Between the back cover of a prosthetic hand and its four metal knuckles there is a strip to close, in gloss black. Datum: wrist centre, X to the fingers, Y to the back, Z to the thumb.

- Knuckle pivots: (89, 4, 25), (89, 5, 7.5), (88, 5, −10), (86, 4, −27.5); fanned 0, 2, 4, 6°, rolled 4.5, 1.5, −1.5, −4.5°.
- Each knuckle: neck 11 wide, its top 3 above the pivot; a dome of radius 5.8. Behind it a 10 mm motor, with its axis 2 above the pivot, ends 14 behind the pivot, with a 0.8 mm lead on top. Below the neck a foot, also 11 wide, stands from 9.6 to 20 behind the pivot and reaches down into the plate.
- In front, each finger's root turns on the pivot as the finger bends, by up to 90°: 14.2 wide, of radius 4.4, with a lug 45° below the finger that reaches 11.8 from the pivot.
- Back cover's edge: a wavy line near X 69. Palm cover's edge: Y −2.
- Hand's outer surface: Y 18.5 at X 71, 15.5 at X 78; Z ±38.
- 2.2 mm tapping screws come up through a plate, top at Y −9.5, at (X, Z) (73.5, 16.1) and (72.5, −17).

It goes on after the fingers, straight down. Knocks, rain, sweat. 150 a year.

What remains between four rolled knuckles is an awkward block of very uneven thickness. At 150 a year it does not pay for a mould, so it is powder-printed in PA12 with its skin down, then painted gloss.

The outside continues the hand's surface, and the rear edge follows the back cover's wavy line with a 0.2 mm gap. The front face slopes and waves, rising over each knuckle and dipping between them.

Underneath, each finger has a stepped notch: 8.4 mm above the pivot over the motor, which leaves 1.4 mm for its lead, and 3.3 mm over the neck. The notches clear the necks by 0.3 mm on each side. Because the knuckles roll by up to 4.5°, each notch flares downward on one side; with parallel walls the band would catch on its way straight down.

Between the notches the material stays solid. Two 4.4 mm posts reach down to the plate, with 1.7 mm holes in which the screws cut their own thread. Left fully round, the post at Z 16.1 would stand only 0.12 mm from the foot of the index knuckle, and the post at Z −17 only 0.25 mm from that of the little finger; both are less than powder printing holds. The notches therefore trim the posts too, by less than 0.2 mm, which opens these gaps to 0.3 mm.

The band alone does not keep water out: the gaps at its rear edge and round the necks, and the joint on the palm cover's edge, lead to the motors. Once the back cover is on, they are therefore filled with a bead of neutral silicone, which can be cut when a finger is changed. In front it is wiped flush, because the lug of a fully bent finger passes within 0.5 mm of the band.

The model, in CadQuery:

```python
"""Knuckle band."""

import math
import cadquery as cq

FINGERS = {
    "index": ((89, 4, 25), 0, 4.5, 28),
    "middle": ((89, 5, 7.5), 2, 1.5, 26),
    "ring": ((88, 5, -10), 4, -1.5, 34),
    "little": ((86, 4, -27.5), 6, -4.5, 41),
}
KNUCKLE_W = 11
DOME_R = 5.8
DOME_REAR = -3.4
POST_FRONT = -9.6
NECK_REAR = -13.4
NECK_TOP = 3
MOTOR_D = 10
GEAR_MODULE = 0.5
GEAR_TEETH = 21
SCREW_Y = -8.5
MOTOR_Y = SCREW_Y + GEAR_MODULE * GEAR_TEETH
PLATE_TOP = -9.5
HAND_ROWS = [(1.5, -24, 24, -24, 24, (2, 2), 0), (11, -31, 31, -24.8, 26, (2.7, 2.2), 0), (22, -34, 35.5, -25, 28, (3.4, 2.5), 0), (38, -35.5, 39, -24.3, 26, (3.6, 2.8), 0),
             (55, -37, 39, -22.3, 20.5, (4.5, 3), 0), (71, -38, 37.5, -18.5, 19, (5.5, 3.5), 0), (78, -37.5, 36, -15.5, 18.5, (6, 3.8), 0), (84, -35.5, 33.5, -9.5, 18, (6, 4), 0)]
PARTING_Y = -2
SEAM = [(64.5, -42), (67, -28), (67.6, -19), (69.6, -10), (69.2, -1), (70.4, 7.5), (69, 16), (69.8, 25), (68.5, 42)]  # between back cover and band
BAND_CREST, BAND_DIP, BAND_SLOPE = (-13.5, 12), (-18.5, 13.2), 0.7  # from the knuckles
BAND_SCREWS = [(73.5, 16.1), (72.5, -17)]
PILOT_HOLE = 1.7


def section(x, y0, y1, z0, z1, n, mid):
    """The outline across X at x: y0 to y1 wide (along Z of the arm) at height mid, z0 to z1 high (along -Y). n: 2 an ellipse, 3 full, 6 nearly square; (above, below)."""
    y, half, edges = (y0 + y1) / 2, (y1 - y0) / 2, []
    for high, power in zip((z1 - mid, z0 - mid), n):
        turns = [k * math.pi / 400 for k in range(401)]
        rise = [abs(math.sin(t)) ** (2 / power) if 0 < k < 400 else 0 for k, t in enumerate(turns)]
        fine = [cq.Vector(x, -mid - high * r, y + half * math.copysign(abs(math.cos(t)) ** (2 / power), math.cos(t))) for t, r in zip(turns, rise)]
        run = [0]
        for a, b in zip(fine, fine[1:]):
            run.append(run[-1] + (b - a).Length)
        points = [fine[0]]
        for k in range(1, 12):
            s = run[-1] * k / 12
            i = sum(r <= s for r in run) - 1
            points.append(fine[i] + (fine[i + 1] - fine[i]) * ((s - run[i]) / (run[i + 1] - run[i])))
        points.append(fine[-1])
        ways = [cq.Vector(0, -way * math.copysign(run[-1] / 12, high), 0) for way in (1, -1)]
        edges.append(cq.Edge.makeSpline(points, tangents=ways, parameters=list(range(13)), scale=False))
    return cq.Wire.assembleEdges(edges)


def even(rows, least):
    """Rows at even steps, on curves that pass through the given ones and never overshoot them: a loft through uneven sections bulges."""
    flat = [(*r[:5], *r[5], r[6]) for r in rows]
    steps = [math.hypot(b[0] - a[0], max(abs(v - u) for u, v in zip(a[1:5], b[1:5]))) for a, b in zip(flat, flat[1:])]
    rates = [[(v - u) / h for u, v in zip(a, b)] for a, b, h in zip(flat, flat[1:], steps)]
    slopes = [rates[0], *([2 * p * q / (p + q) if p * q > 0 else 0 for p, q in zip(a, b)] for a, b in zip(rates, rates[1:])), rates[-1]]
    out, count = [], min(max(round(sum(steps) / 15), least), 40)
    for i in range(count):
        s, k = i * sum(steps) / (count - 1), 0
        while k < len(steps) - 1 and s > steps[k]:
            s, k = s - steps[k], k + 1
        t, h = s / steps[k], steps[k]
        r = [(1 + 2 * t) * (1 - t) ** 2 * a + t * (1 - t) ** 2 * h * p + t * t * (3 - 2 * t) * b + t * t * (t - 1) * h * q for a, b, p, q in zip(flat[k], flat[k + 1], slopes[k], slopes[k + 1])]
        out.append((*r[:5], (r[5], r[6]), r[7]))
    return out


def hand_skin():
    return cq.Workplane(obj=cq.Solid.makeLoft([section(*r) for r in even(HAND_ROWS, 20)]))


KNUCKLES = [
    cq.Location(cq.Vector(*at)) * cq.Location((0, 0, 0), (0, 1, 0), fan) * cq.Location((0, 0, 0), (1, 0, 0), roll)
    for at, fan, roll, _ in FINGERS.values()
]


def spot(place, *point):
    return cq.Vector(*(place * cq.Location(cq.Vector(*point))).toTuple()[0])


def ahead_of_seam(gap):
    """All that lies ahead of the seam and above the parting plane."""
    return (
        cq.Workplane("XZ", origin=(0, PARTING_Y, 0))
        .spline([(x + gap, z) for x, z in SEAM])
        .lineTo(100, SEAM[-1][1])
        .lineTo(100, SEAM[0][1])
        .close()
        .extrude(PARTING_Y - 40)
    )


def band_waves():
    """What lies above the band's face, which rises over each knuckle and dips between them."""
    points = [spot(KNUCKLES[0], -18, 13, 18), spot(KNUCKLES[0], -17.5, 13, 9)]
    for left, right in zip(KNUCKLES, KNUCKLES[1:]):
        points += [spot(left, *BAND_CREST), (spot(left, *BAND_DIP) + spot(right, *BAND_DIP)) * 0.5]
    points += [spot(KNUCKLES[-1], *BAND_CREST), spot(KNUCKLES[-1], -17.5, 13, -9), spot(KNUCKLES[-1], -18, 13, -18)]
    waves = (
        cq.Workplane("YZ", origin=(60, 0, 0))
        .spline([(p.y + BAND_SLOPE * (p.x - 60), p.z) for p in points])
        .lineTo(50, points[-1].z)
        .lineTo(50, points[0].z)
        .close()
    )
    return cq.Solid.extrudeLinear(waves.val(), [], cq.Vector(1, -BAND_SLOPE, 0) * 30)


half = KNUCKLE_W / 2 + 0.3
band = hand_skin().intersect(ahead_of_seam(0.2)).cut(band_waves())

# posts, which the notches trim too, so that they clear the knuckles' feet
posts = (
    cq.Workplane("XZ", origin=(0, PLATE_TOP, 0))
    .pushPoints(BAND_SCREWS)
    .circle(4.4 / 2)
    .extrude(-(PARTING_Y - PLATE_TOP + 1))
)
band = band.union(posts)

dome_room = (
    cq.Workplane("XY")
    .box(20 - (DOME_REAR - DOME_R - 0.3), 40, 2 * (DOME_R + 0.5), centered=(False, True, True))
    .edges("|Y")
    .fillet(DOME_R - 0.5)
    .translate((DOME_REAR - DOME_R - 0.3, 0, 0))
)
post_room = (
    cq.Workplane("XY", origin=(0, 0, -13))
    .polyline([(POST_FRONT, -20), (POST_FRONT, -5), (-5.2, 2), (-5.2, 20), (10, 20), (10, -20)])
    .close()
    .extrude(2 * 13)
)

for knuckle, (_, _, roll, _) in zip(KNUCKLES, FINGERS.values()):
    for top, front in ((MOTOR_Y + MOTOR_D / 2 + 1.4, NECK_REAR), (NECK_TOP + 0.3, 10)):  # flared, so that the band goes straight down over the rolled knuckles
        flare = (20 + top) * math.tan(math.radians(roll))
        notch = (
            cq.Workplane("YZ", origin=(-30, 0, 0))
            .polyline([(top, -half), (top, half), (-20, half + max(flare, 0)), (-20, min(flare, 0) - half)])
            .close()
            .extrude(30 + front)
        )
        band = band.cut(notch.val().moved(knuckle))
    band = band.cut(dome_room.val().moved(knuckle))
    band = band.cut(post_room.val().moved(knuckle))

pilots = (
    cq.Workplane("XZ", origin=(0, PLATE_TOP, 0))
    .pushPoints(BAND_SCREWS)
    .circle(PILOT_HOLE / 2)
    .extrude(-8)
)
result = band.cut(pilots)
```
